A dry cabinet has a bonded frame of straight members joined by corner blocks. This member closes the frame above the doorway, behind the door's top edge. Sizes run from the frame's top front edge.

- It spans 505 mm between two 25 mm corner blocks. Each block enters it with a peg 20.7 mm square and 25 mm long, centred 12.5 mm down and 12.5 mm back.
- A 4 mm top panel lies with its upper face 1.5 mm down and its front edge 27 mm back. It must be free to grow 2 mm forward.
- A rubber wedge 2.4 mm thick, with a 2.6 mm bead at its exposed edge, goes in below the panel from inside. The bead is to be squeezed to 2.0 mm and kept from creeping out.
- The panel's edge support continues airtight round both corners.
- The door's gasket presses on the front face about 11 mm down, with less than 10 N in all.
- 600 a year, indoors, wiped with water.

The load is tiny: 10 N spread over 505 mm bends a 25 mm square tube by about 0.015 mm. The neighbours set the section, and one constant section with a groove in it calls for extruded 6063.

Walls of 2 mm leave a 21 mm void, so the pegs have 0.15 mm a face for glue. The front face is plain and flat for the gasket, with a 2 mm radius only at the outer edge.

Two lips, 1.5 mm thick and 10 mm long, reach back to hold the panel. They stand 6.5 mm apart: 4 mm for the panel and 2.5 mm for the wedge. A 0.5 mm nib at the end of the lower lip narrows the mouth, squeezes the bead to 2.0 mm and hooks the wedge in.

The tube is cut square against the corner blocks. Only the lips are mitred at 45 degrees, so they meet the next members' lips and can be bonded shut.

The part in CadQuery (millimetres):

```python
"""Top front bar. The origin is on its top front edge at mid-length; x runs back, y down and z along the bar."""

import cadquery as cq

WIDTH = 555
TUBE, EDGE_R = 25, 2
WALL = 2
LIP = 10
LIP_T, GROOVE, DIE_R = 1.5, 6.5, 0.5
NIB, NIB_L = 0.5, 1.2  # on the inner lip
SHORT = WIDTH - 2 * TUBE
GROOVE_LIPS = [(TUBE + LIP, 0, DIE_R), (TUBE + LIP, LIP_T, DIE_R), (TUBE, LIP_T, 0), (TUBE, LIP_T + GROOVE, 0),
               (TUBE + LIP - NIB_L, LIP_T + GROOVE, 0), (TUBE + LIP - NIB_L, LIP_T + GROOVE - NIB, 0.4),
               (TUBE + LIP, LIP_T + GROOVE - NIB, DIE_R), (TUBE + LIP, 2 * LIP_T + GROOVE, DIE_R), (TUBE, 2 * LIP_T + GROOVE, DIE_R)]
FRONT_SECTION = [(0, 0, EDGE_R), *GROOVE_LIPS, (TUBE, TUBE, DIE_R), (0, TUBE, DIE_R)]


def rounded(corners):
    points = [c[:2] for c in corners]
    section = cq.Sketch().polygon(points + points[:1])
    for x, y, radius in corners:
        if radius:
            section = section.vertices(cq.selectors.NearestToPointSelector((x, y, 0))).fillet(radius).reset()
    return section


length = SHORT

void = (
    cq.Workplane("XY", origin=(TUBE / 2, TUBE / 2, -length / 2))
    .rect(TUBE - 2 * WALL, TUBE - 2 * WALL)
    .extrude(length)
    .edges("|Z")
    .fillet(DIE_R)
)

# The lips are mitred at both ends
mitre = (
    cq.Workplane("XZ")
    .polyline([(TUBE - LIP, length / 2 + LIP), (TUBE + 2 * LIP, length / 2 - 2 * LIP),
               (TUBE + 2 * LIP, length / 2 + LIP)])
    .close()
    .extrude(TUBE, both=True)
)

result = (
    cq.Workplane("XY", origin=(0, 0, -length / 2))
    .placeSketch(rounded(FRONT_SECTION))
    .extrude(length)
    .cut(void)
    .cut(mitre)
    .cut(mitre.mirror("XY"))
)
```
